In the last planetary stage of a wheel drive, three planet pins push this part round, and it turns the output shaft. Zero is the plane where the pins' shoulders stop; distances run toward the wheel.

- Three pins on a 45 mm radius, 120° apart. Their seats are 22.04 mm thick and 21.5 mm long, with a 4.3 mm cross hole at 11 mm.
- Each pin carries 7.5 kN sideways, centred 16.2 mm in front of zero. Together that is 1,010 N m.
- Output shaft: outer spline of module 1.5, 30 teeth, 20°, from 2 to 20.5 mm; then a 41 mm neck up to a shoulder at 35 mm, which stops this part.
- A thrust bush's flange, 46 mm across, fills 0 to 2 mm on the shaft's end.
- The part goes in through a ring gear with a 140 mm bore. Fixed screw heads start at 28 mm, outside a diameter of 106 mm.
- It runs in gear oil. 400 a year.

The pins are held at one end only, so their holes set the thickness. A 22 mm plate sees about 130 MPa at the holes' edges from 7.5 kN on a 27 mm lever, which S355 bears without hardening.

The blank is flame-cut from plate. Three arms of 19 mm radius surround the pins and reach 64 mm from the axis, which passes the ring gear. Between them the plate draws in to a 36 mm radius.

The shaft's shoulder lies 13 mm beyond the plate. A turned hub, 62 mm across, reaches it over the plain neck and stays well inside the fixed screw heads. The spline is broached right through. With about 18 mm engaged it bears some 36 MPa.

A recess of 50 × 2 mm clears the thrust flange. A 4 mm hole in each arm takes a roll pin that locks the planet's pin.

CAD program (CadQuery, mm):

```python
"""Second carrier."""

import math
import cadquery as cq

CARRIER1_Z, CARRIER2_Z = 340, 391
SLIP = 0.04
LEAD = 0.5  # lead-in chamfer
SUN = (2, 18)
PLANET = (2, 27)
OUTPUT_SPLINE = (1.5, 30)
PRESSURE_ANGLE = 20
ORBIT_R = SUN[0] * (SUN[1] + PLANET[1]) / 2
FIRST = dict(z=CARRIER1_Z, angles=(0, 120, 240), face=16, plate=14, pin=10, seat=9, head=15, bore=13, needle=16, washer=17.5)
SECOND = dict(z=CARRIER2_Z, angles=(60, 180, 300), face=30, plate=22, pin=12.5, seat=11, head=18, bore=16, needle=26, washer=21)
ARM_R, WAIST_R, WAIST_BLEND = 19, 36, 25
ROLL_PIN_D = 4
CARRIER_HUB_R, CARRIER_HUB_L = 31, 13
THRUST_T = 2
THRUST_ROOM_R = 25


def polar(radius, angle):
    return radius * math.cos(math.radians(angle)), radius * math.sin(math.radians(angle))


def flank(gear, low, high, thicker):
    """(radius, half angle of the tooth) along an involute flank."""
    module, teeth = gear
    pressure = math.radians(PRESSURE_ANGLE)
    base = module * teeth / 2 * math.cos(pressure)
    points = []
    for step in range(6):
        r = low + (high - low) * step / 5
        roll = math.acos(min(base / r, 1))
        half = (math.pi / 2 + thicker / module) / teeth + math.tan(pressure) - pressure - math.tan(roll) + roll
        points.append((r, math.degrees(half)))
    return points


def broach(gear, low, high, play):
    """The opening inside inner teeth that reach from radius high in to low, with a gap on X."""
    side, step = flank(gear, low, high, play), 360 / gear[1]
    opening = cq.Workplane("XY").moveTo(*polar(low, -side[0][1]))
    for k in range(gear[1]):
        rise = [polar(r, k * step - a) for r, a in side]
        fall = [polar(r, k * step + a) for r, a in side[::-1]]
        opening = (
            opening.spline(rise[1:], includeCurrent=True)
            .lineTo(*fall[0])
            .spline(fall[1:], includeCurrent=True)
            .lineTo(*polar(low, (k + 1) * step - side[0][1]))
        )
    return opening.close()


CARRIER2_TEETH = (OUTPUT_SPLINE, 21.7, 24.2, SLIP)

CARRIER_R = ORBIT_R + ARM_R


def carrier_outline():
    # centre of the blend between the waist and an arm
    reach, span = WAIST_R + WAIST_BLEND, ARM_R + WAIST_BLEND
    blend = math.degrees(math.acos((ORBIT_R**2 + reach**2 - span**2) / (2 * ORBIT_R * reach)))
    x, y = polar(reach, blend)
    # where the blend meets the arm
    x, y = ORBIT_R + (x - ORBIT_R) * ARM_R / span, y * ARM_R / span
    arm_r, arm_angle = math.hypot(x, y), math.degrees(math.atan2(y, x))

    outline = cq.Workplane("XY").moveTo(x, -y)
    for a in (0, 120, 240):
        outline = (
            outline.threePointArc(polar(CARRIER_R, a), polar(arm_r, a + arm_angle))
            .tangentArcPoint(polar(WAIST_R, a + blend), relative=False)
            .threePointArc(polar(WAIST_R, a + 60), polar(WAIST_R, a + 120 - blend))
            .tangentArcPoint(polar(arm_r, a + 120 - arm_angle), relative=False)
        )
    return outline.close()


stage = SECOND
teeth = CARRIER2_TEETH
length = stage["plate"] + CARRIER_HUB_L

hub = (
    cq.Workplane("XY", origin=(0, 0, stage["plate"]))
    .circle(CARRIER_HUB_R)
    .extrude(CARRIER_HUB_L)
    .faces(">Z")
    .edges()
    .chamfer(LEAD)
)
seats = cq.Workplane("XY").polarArray(ORBIT_R, 0, 360, 3).circle(stage["seat"]).extrude(stage["plate"])

spider = (
    carrier_outline()
    .extrude(stage["plate"])
    .union(hub)
    .cut(seats)
    .faces("<Z")
    .edges(cq.selectors.RadiusNthSelector(0))
    .chamfer(0.3)
    .cut(cq.Workplane("XY").circle(THRUST_ROOM_R).extrude(THRUST_T))
    .cut(cq.Workplane("XY").circle(teeth[1] + 0.1).extrude(length))
    .cut(broach(*teeth).extrude(length))
)

roll_pin = (
    cq.Workplane("YZ", origin=(CARRIER_R - ARM_R, 0, stage["plate"] / 2))
    .circle(ROLL_PIN_D / 2)
    .extrude(ARM_R)
)
for angle in FIRST["angles"]:
    spider = spider.cut(roll_pin.rotate((0, 0, 0), (0, 0, 1), angle))

result = spider
```
